- Open end of a mist nozzle. Staff may push standard 75 mm pipe into it to lead the mist further; it should hold at least 30 mm of that pipe.
- Datum: the outer rim, depths inward along the axis.
- The inner end is cemented over an ABS elbow's spigot, 73 mm across and 3 mm long, with a passage of 69 mm.
- The elbow bends at a radius of 38 mm. Right at the joint anything wider than 76 mm would strike the elbow's other socket, on the inside of the bend.
- It carries disinfectant mist and is handled daily.
- 500 a year; there is no budget for another mould.

Without a mould, a plain ring like this is best turned. I part it off thick PVC tube, which cements well to ABS with a transition cement and stands the disinfectant, and bore the spigot's seat in a second chucking.

The ring is 37 mm long and 79 mm across. From the rim a 75.4 mm bore runs 32 mm deep, so a 75 mm pipe slides in with 0.4 mm of play and has a wall of 1.8 mm round it. A 2 mm lip, 69 mm inside, then stops the pipe. Its other face stops the spigot, and its hole matches the elbow's passage.

Behind the lip lies the seat, 73.2 mm across and 3 mm deep, with 0.2 mm left for cement. Over the last 1.5 mm the outside tapers to 76 mm, which lets the ring sit home on the elbow without touching the other socket.

Left square, the rim's two edges would be as sharp as the tool cuts them. Hands and pipes meet them daily, so both have a 0.5 mm chamfer, with 0.8 mm of flat rim between them. The inner one also leads the pipe in.

The model, in FreeCAD:

```python
"""Nozzle mouth."""

import FreeCAD as App
import Part
from FreeCAD import Vector

ELBOW_OD = 79
ELBOW_BORE = 75.4
ELBOW_SOCKET = 37
ELBOW_BODY = 73
ELBOW_WALL = 2
ELBOW_R = 38
MOUTH_SEAT = 3
LEAD = 0.5  # chamfer on both edges of the rim


def outline(points):
    """A face with these corners."""
    corners = [Vector(x, 0, z) for x, z in points]
    return Part.Face(Part.makePolygon(corners + corners[:1]))


def mouth_bore():
    seat, step = ELBOW_BODY / 2 + 0.1, ELBOW_SOCKET - MOUTH_SEAT
    return [(ELBOW_BORE / 2 + LEAD, 0), (ELBOW_BORE / 2, LEAD), (ELBOW_BORE / 2, step - 2), (ELBOW_BODY / 2 - ELBOW_WALL, step - 2), (ELBOW_BODY / 2 - ELBOW_WALL, step), (seat, step), (seat, ELBOW_SOCKET)]


def mouth_outside():
    ease = ELBOW_OD / 2 - ELBOW_R  # clears the first socket on the inside of the bend
    return [(ELBOW_OD / 2 - LEAD, 0), (ELBOW_OD / 2, LEAD), (ELBOW_OD / 2, ELBOW_SOCKET - ease), (ELBOW_R, ELBOW_SOCKET)]


profile = [*mouth_bore(), *mouth_outside()[::-1]]

result = outline(profile).revolve(Vector(0, 0, 0), Vector(0, 0, 1), 360)
Part.show(result)
```
